Above a boat's fuel tank lies a removable floor, on which crew stand while they fix cargo. 24 a year are needed.

- Datum: the middle of the cargo channels, on the supports' upper face; x aft, y to starboard, in mm.
- It rests on two tapped bars, from y 445 to 508 on each side, and on a cross-frame at x -300. Fixed side floors begin at y ±487.
- Two cargo channels stand on it at y ±464. Each is held by eleven M8 screws, at x 0 and every 200 out to ±1,000, which pass through the floor into the bars.
- A bulkhead stands at x -1,095. Air must pass down to the tank there.
- The tank's fittings, from x 1,110 aft, must stay open.
- The tank's ties lie 45 below.
- It must lift out through an opening of 2,140 x 1,300.
- One person, 1 kN, anywhere; petrol vapour and salt damp.

The cargo's weight goes straight down through the channels into the bars, so the floor only has to carry a person. A flat 4.76 mm sheet of 5052-H32 does that. Clamped along both bars, 890 mm apart, it sags about 8 mm under 1 kN in the middle and about 30 mm at a free end, which still leaves 15 mm over the ties 45 mm below.

It is 2,110 mm long and 970 mm wide. That leaves a 35 mm air gap at the bulkhead, ends 60 mm short of the tank's fittings, leaves 2 mm beside each side floor, and passes the opening.

The 22 holes are 9 mm wide for the channels' own M8 screws, so the floor needs no fastenings of its own: take out the channels and it is free. Everything is laser-cut in one go, and the bare alloy needs no paint against corrosion. But smooth and wet it is slippery, so after cutting its top is abraded, primed and given a gritted, petrol-proof deck coating over its whole length, from y -440 to 440, which keeps clear of the channels' seats.

The model, in FreeCAD:

```python
"""Payload sole. It comes out with the rails. Air goes down to the tank at its fore edge, and the tank's fittings lie open aft of it.

The origin here lies 3,500 aft of the brief's datum, which is at x = RAIL_X; the underside is on z = 0.
"""

import FreeCAD as App
import Part
from FreeCAD import Vector

SIDES = (-1, 1)  # port, starboard
CLEARANCE = {3: 3.4, 4: 4.5, 5: 5.5, 6: 6.6, 8: 9, 10: 11, 12: 13, 16: 17}
PLATE = 4.76
HOLD_X = -4600
SOLE_SEAM_Y = 486
SOLE_AIR_GAP = 35
RAIL_Y, RAIL_X, RAIL_L = 464, -3500, 2100
RAIL_PITCH = 200
RAIL_BOLTS = [(RAIL_PITCH * k, 0) for k in range(-5, 6)]


def holes(points, d):
    return [Part.makeCylinder(d / 2, PLATE + 2, Vector(x, y, -1)) for x, y in points]


x0 = HOLD_X + PLATE + SOLE_AIR_GAP
x1 = RAIL_X + RAIL_L / 2

# its top then gets a gritted deck coating from y -440 to 440, clear of the channels' seats
sole = Part.makeBox(x1 - x0, 2 * (SOLE_SEAM_Y - 1), PLATE, Vector(x0, 1 - SOLE_SEAM_Y, 0))
sole = sole.cut(holes([(RAIL_X + u, s * RAIL_Y) for u, _ in RAIL_BOLTS for s in SIDES], CLEARANCE[8]))

result = sole
Part.show(result)
```
